A patrol robot's wheels hang on fork arms made of two parallel plates. This is the inner plate, which also carries the drive motor on the front arms. The rear arms use the same piece without a motor. 600 are needed a year.

Datum: wheel axle at (0, 0), x toward the arm's pivot, mm.

- Pivot tube: 26 mm spigot, 6 mm long, at (190, 0).
- Two 12 mm spacer ties with M6 screws at (58, 52) and (160, 42). The first also takes half of a shock absorber's 950 N.
- Motor: 90 mm body, 50 mm pilot 2.5 mm high, four M5 on a 70 mm circle, on the axes. Its centre must adjust from x = 124.6 to 127.6 to set a chain.
- Motor torque 23.5 N m; chain pull 1.3 kN, 10 mm outside the plate.
- The motor, with its sprocket on a 14 mm shaft, must leave at −135° while the arm stays together.
- Keep 45 mm round the axle free.
- Splash and grit.

The plate has to hold a motor firmly and still let it out, so it is an open C rather than a closed ring. An 18 mm slot runs from the pilot hole out through the edge at −135°. Once the motor is drawn back off its pilot, the 14 mm shaft passes with 2 mm to spare on each side.

It is 6 mm 6061-T6, cut by laser. The pivot's seat is then bored and the tie holes drilled in one set-up, because they keep the two plates of the fork in line. The motor's four screw holes are slots 8.5 mm long, which give the 3 mm of chain adjustment, and the pilot hole is lengthened by as much. A screw takes 23.5 / 0.035 / 4 = 168 N from the torque and 1,300 / 4 = 325 N from the chain; clamped with 5 kN, it holds about 750 N. The outline is a string line round the motor, the pivot and the two ties, and it stays well clear of the axle.

CAD program (CadQuery, mm):

```python
"""Motor plate."""

import math
import cadquery as cq

ARM_L = 190
ARM_IN = (120, 126)
SHOCK_PIN = (58, 52)
TIE_PIN = (160, 42)
PIVOT_SPIGOT = 26
CHAIN_CENTRES = 125.1
CHAIN_SLOT = (-0.5, 2.5)
MOTOR_D = 90
MOTOR_PILOT = 50
MOTOR_BOLT_R = 35
CLEARANCE = {1.6: 1.8, 2.5: 2.9, 3: 3.4, 4: 4.5, 5: 5.5, 6: 6.6, 8: 9}


def sin(degrees):
    return math.sin(math.radians(degrees))


def cos(degrees):
    return math.cos(math.radians(degrees))


def polar(r, degrees):
    return r * cos(degrees), r * sin(degrees)


def circle_of(r, count, start=0):
    return [polar(r, start + 360 * k / count) for k in range(count)]


def string_outline(circles):
    """The outline that a string takes round circles (x, y, r), listed anticlockwise."""
    ways = [math.degrees(math.atan2(b[1] - a[1], b[0] - a[0]) - math.acos((a[2] - b[2]) / math.dist(a[:2], b[:2]))) for a, b in zip(circles, [*circles[1:], circles[0]])]

    def rim(k, angle):
        x, y, r = circles[k]
        return x + r * cos(angle), y + r * sin(angle)

    outline = cq.Workplane("XY").moveTo(*rim(0, ways[-1]))
    for k, way in enumerate(ways):
        if k:
            outline = outline.lineTo(*rim(k, ways[k - 1]))
        outline = outline.threePointArc(rim(k, ways[k - 1] + (way - ways[k - 1]) % 360 / 2), rim(k, way))
    return outline.close()


MOTOR_BOLTS = circle_of(MOTOR_BOLT_R, 4)
MOTOR_SLOTS = [(CHAIN_CENTRES + sum(CHAIN_SLOT) / 2 + x, y) for x, y in MOTOR_BOLTS]

t, middle, travel = ARM_IN[1] - ARM_IN[0], CHAIN_CENTRES + sum(CHAIN_SLOT) / 2, CHAIN_SLOT[1] - CHAIN_SLOT[0]

# the motor drops out here with its sprocket
drop_out = (
    cq.Workplane("XY")
    .center(MOTOR_D / 2, 0)
    .rect(MOTOR_D, 18)
    .extrude(t)
    .rotate((0, 0, 0), (0, 0, 1), -135)
    .translate((middle, 0, 0))
)

plate = (
    string_outline([(middle, 0, MOTOR_D / 2), (ARM_L, 0, 21), (*TIE_PIN, 12), (*SHOCK_PIN, 13)])
    .extrude(t)
    .faces(">Z")
    .workplane(origin=(0, 0, 0))
    .pushPoints([(ARM_L, 0)])
    .hole(PIVOT_SPIGOT)
    .pushPoints([SHOCK_PIN, TIE_PIN])
    .hole(CLEARANCE[6])
    # slots set the chain's slack
    .pushPoints([(middle, 0)])
    .slot2D(MOTOR_PILOT + 0.4 + travel, MOTOR_PILOT + 0.4)
    .cutThruAll()
    .pushPoints(MOTOR_SLOTS)
    .slot2D(CLEARANCE[5] + travel, CLEARANCE[5])
    .cutThruAll()
    .cut(drop_out)
)

result = plate
```
